A lithium battery rides in the backpack of a walking exoskeleton, flat against an aluminium back plate. It needs a cover that holds it in place and keeps a blow off the cells if the wearer falls backward.

Datum: battery centre on the back plate; x across, y up, z rearward.

- Battery: 180 (x) × 75 (y) × 70 mm (z), 1.45 kg. Soft pads on its top and both long sides need a 2 mm gap.
- Back plate: M4 threads at x = -50, 0 and 50, y = -50 and 50.
- Leads leave downward at x = -70, z = 45, through a rubber grommet for a 22 mm hole.
- Room: x to 108 either side, y from -70 to 65, z to 95.
- Fall: take 1,120 N, the weight of wearer and machine, on the cover.

Ten a year, in dry rooms.

The force of a fall should run round the cells, so all four walls stand on the back plate and the lid rests on them. Their section is about 500 mm × 1.21 mm = 600 mm², so 1,120 N is under 2 MPa. Buckling in a real fall still has to be tested.

The sheet alone is too weak for the lid. A flat floor or the edge of a step reaches across to the walls, but the corner of a step or a table can press on the lid's middle alone. A strip about as wide as the 80 mm span then carries the 1,120 N: 1,120 × 80 / 4 = 22,400 N mm on 80 × 1.21² / 6 = 19.5 mm³, or 1,150 MPa. Stiff corners would halve that at best, and 5052-H32 yields at about 190 MPa, so the bare lid would be driven into the pads and the cells. A 4 mm plate of the same alloy, 176 × 75 mm, is therefore glued on top of it once the sheet is folded. On the same strip that plate alone has 80 × 4² / 6 = 213 mm³, so it sees 105 MPa and sags 0.4 mm, and its top at z = 77 stays within the room. At 3 mm it would see 187 MPa, right at yield. The plate ends just short of the bends, and the lid hands half the load to each long wall, 2.6 mm further out: 560 × 2.6 / 19.5 = 75 MPa. It adds about 140 g.

Ten a year suit one folded sheet. I use 5052-H32, 1.21 mm thick, which takes the 1.5 mm inside bends without cracking. The blank is a cross. The feet are folded first, then the ends, and the long walls last under a gooseneck punch. The walls stop short of each other at the corners, so no bend runs into the next.

Inside it measures 181 × 79 × 72 mm: 2 mm for the pads and half a millimetre at each end. Feet along both long sides take six M4 screws. The lower wall has the 22 mm hole for the leads.

The model, in build123d, with the glued plate and the folded sheet drawn as one solid:

```python
"""Battery case. Folded from one sheet, with a plate glued on its lid. Its four walls stand on the back plate, and take a blow past the cells; the leads leave downward"""

from collections import namedtuple
from build123d import *

BATTERY_L = 180
BATTERY_W = 75
BATTERY_H = 70
BATTERY_GAP = 2
CASE_L, CASE_W, CASE_H = BATTERY_L + 1, BATTERY_W + 2 * BATTERY_GAP, BATTERY_H + BATTERY_GAP  # inside
CASE_T, CASE_R, CASE_CORNER, CASE_FLANGE, CASE_LEADS, GROMMET_D = 1.21, 1.5, 0.7, 57, (-70, 45), 22
CASE_PLATE_L, CASE_PLATE_W, CASE_PLATE_T = 176, 75, 4  # glued on the lid's flat, just inside the bends; it takes a blow on the lid's middle


def grid(xs, ys):
    return [(x, y) for x in xs for y in ys]


Holes = namedtuple("Holes", "at way d depth tap blind ream counterbore countersink seat", defaults=(False, False, False, None, None, False))
PITCH = {3: 0.5, 4: 0.7, 5: 0.8, 6: 1, 8: 1.25, 16: 2}
CLEAR = {3: 3.4, 4: 4.5, 5: 5.5, 6: 6.6}


def level(points, z):
    return [(x, y, z) for x, y in points]


CASE_SCREWS = grid((-50, 0, 50), (-50, 50))


def drill(table):
    for h in table:
        with Locations(*[Plane(mouth, z_dir=-Vector(h.way)).location for mouth in h.at]):
            sink(h.d, h.depth)
            if h.blind:
                sink(h.d - PITCH[h.d], h.depth + 3 * PITCH[h.d])
            if h.counterbore:
                sink(*h.counterbore)
            if h.countersink:
                Cone(0, h.countersink / 2, h.countersink / 2, align=HANGING, mode=Mode.SUBTRACT)


STANDING, HANGING = (Align.CENTER, Align.CENTER, Align.MIN), (Align.CENTER, Align.CENTER, Align.MAX)


def sink(d, depth):
    Cylinder(d / 2, depth, align=HANGING, mode=Mode.SUBTRACT)


def disc(d, z0, z1, mode=Mode.ADD, at=((0, 0),)):
    with Locations(*level(at, z0)):
        Cylinder(d / 2, z1 - z0, align=STANDING, mode=mode)


CASE_WALLS = [size - 2 * (CASE_R + CASE_CORNER) for size in (CASE_L, CASE_W)]

x, y, top = (CASE_L + CASE_T) / 2, (CASE_W + CASE_T) / 2, CASE_H + CASE_T / 2
halves = [(CASE_FLANGE, CASE_T / 2), (y, CASE_T / 2), (y, top)], [(x, 0), (x, top)]
with BuildPart() as piece:
    for plane, half, width in zip((Plane.YZ, Plane.XZ), halves, CASE_WALLS):
        with BuildSketch(plane):
            with BuildLine():
                FilletPolyline(*half, *[(-u, z) for u, z in half[::-1]], radius=CASE_R + CASE_T / 2)
            trace(line_width=CASE_T)
        extrude(amount=width / 2, both=True)
    with BuildSketch(Plane.XY.offset(CASE_H + CASE_T)):
        RectangleRounded(CASE_PLATE_L, CASE_PLATE_W, 3)
    extrude(amount=CASE_PLATE_T)
    disc(CLEAR[4], 0, CASE_T, Mode.SUBTRACT, CASE_SCREWS)
    drill([Holes([(CASE_LEADS[0], -CASE_W / 2, CASE_LEADS[1])], (0, -1, 0), GROMMET_D, CASE_T)])

result = piece.part
```
